The outer side of a machine's housing, over an electric motor and its pumps, needs a skin that sheds rain and washing water; 60 are needed a year. Measured up from the deck and inward from the outer face, the end walls rise straight to 835 mm, slope in to 180 mm at a height of 1,035 mm, then run level. The bay is 1,547 mm long; one end meets an end wall, and the other the like skin of the next bay, with no wall between. A flat lid lies on the level part from 250 mm inward, held by three M6 screws 270 mm inward and 500 mm apart. A door of 1,475 × 765 mm and about 35 kg closes the side, centred, with its lower edge 40 mm above the deck, and hangs from its upper edge.

The skin must follow the end walls, keep water out and frame a large door. I make wall, eave and roof rim from one sheet of 2.66 mm DC01, laser cut and folded twice, so there is no seam along the eave to leak or weld.

The level rim runs to 290 mm inward. That puts 40 mm of it under the lid, with the three 6.6 mm screw holes in the middle of the overlap.

The door opening is 1,483 × 773 mm, which leaves 4 mm all round for paint and welding error. What remains is a closed frame: 32 mm at each end, 36 mm below and 26 mm up to the eave's fold. These strips are narrow, but the deck stiffens the lower one, the end wall one side, and the fold the upper one, from which the door hangs. The other side strip is welded edge to edge to the next bay's, which makes a flat post 64 mm wide; it needs little stiffness, for the folded eave runs on over it from end wall to end wall. Cutting the opening in the flat sheet keeps it square to the folds.

Left bare, the 4 mm gap round the door lets a jet through onto the motor and pumps. I cover it with rubber strips 2 mm thick and 30 mm wide, glued to the painted skin over 16 mm of their width so that they lap the door by 10 mm: outside along the top, where the door's edge swings in, and inside along the other three edges, with a break for the latch's keeper, a plate that covers the gap itself. The top strip runs the whole length of the bay, and the door lifts its free edge as it opens. The side strips start level with the top strip's lower edge, for above that the door's corners swing in too.

CAD program (CadQuery, mm):

```python
"""Motor bay shell.

x runs inward, with the outer face at -1180; y runs up, with the deck at 1094.94; z runs along the bay from its middle.
"""

from math import atan2, pi, tan
import cadquery as cq

SKIN = 2.66
T8 = 7.94
SKIN_BEND = 3  # inside radius of the covers' folds
CLEAR = {4: 4.5, 5: 5.5, 6: 6.6, 8: 9, 10: 11, 12: 13.5, 16: 17.5, 20: 22}  # clearance holes; a hole of the thread's own size is tapped
FRAME_TOP = 1087
DECK = FRAME_TOP + T8
DOOR_GAP = 4
HOUSE_NEAR, HOUSE_SEAM, HOUSE_REAR = -1180, 2550, 4100
EAVE = 1930
HOUSE_TOP = 2130
EAVE_X = -1000
ROOF_EDGE = -890
DOOR_LOW = 1135
DOOR_HIGH = 1900
DOOR_EDGE = 36

HOUSE_SECTION = [(HOUSE_NEAR, DECK), (HOUSE_NEAR, EAVE), (EAVE_X, HOUSE_TOP), (ROOF_EDGE, HOUSE_TOP)]
LID_SCREWS = [(ROOF_EDGE - 20, z) for z in (-500, 0, 500)]


def house_shell(y0, y1):
    """Side wall, eave and the rim of the roof, for one bay, centred on the bay's middle."""
    half = (y1 - y0) / 2
    slope = atan2(HOUSE_TOP - EAVE, EAVE_X - HOUSE_NEAR)
    inside = [
        (HOUSE_NEAR + SKIN, DECK),
        (HOUSE_NEAR + SKIN, EAVE - SKIN * tan((pi / 2 - slope) / 2)),
        (EAVE_X + SKIN * tan(slope / 2), HOUSE_TOP - SKIN),
        (ROOF_EDGE, HOUSE_TOP - SKIN),
    ]

    def folds(points):
        lower, upper = points[1:3]
        return cq.selectors.NearestToPointSelector((*lower, 0)) + cq.selectors.NearestToPointSelector((*upper, 0))

    shell = (
        cq.Workplane("XY", origin=(0, 0, -half))
        .polyline(HOUSE_SECTION + inside[::-1])
        .close()
        .extrude(2 * half)
        .edges(folds(HOUSE_SECTION))
        .fillet(SKIN_BEND + SKIN)
        .edges(folds(inside))
        .fillet(SKIN_BEND)
    )

    reach = half - DOOR_EDGE + DOOR_GAP
    door = cq.Workplane("XY", origin=(HOUSE_NEAR - 1, DOOR_LOW - DOOR_GAP, 0)).box(
        10, DOOR_HIGH - DOOR_LOW + 2 * DOOR_GAP, 2 * reach, centered=(False, False, True)
    )
    screws = (
        cq.Workplane("XZ", origin=(0, HOUSE_TOP, 0))
        .pushPoints(LID_SCREWS)
        .circle(CLEAR[6] / 2)
        .extrude(SKIN)
    )
    return shell.cut(door).cut(screws)


def make_motor_bay_shell():
    # Rubber strips, glued on after painting, cover the gap round the door; they are not drawn
    return house_shell(HOUSE_SEAM, HOUSE_REAR - SKIN)


result = make_motor_bay_shell()
```
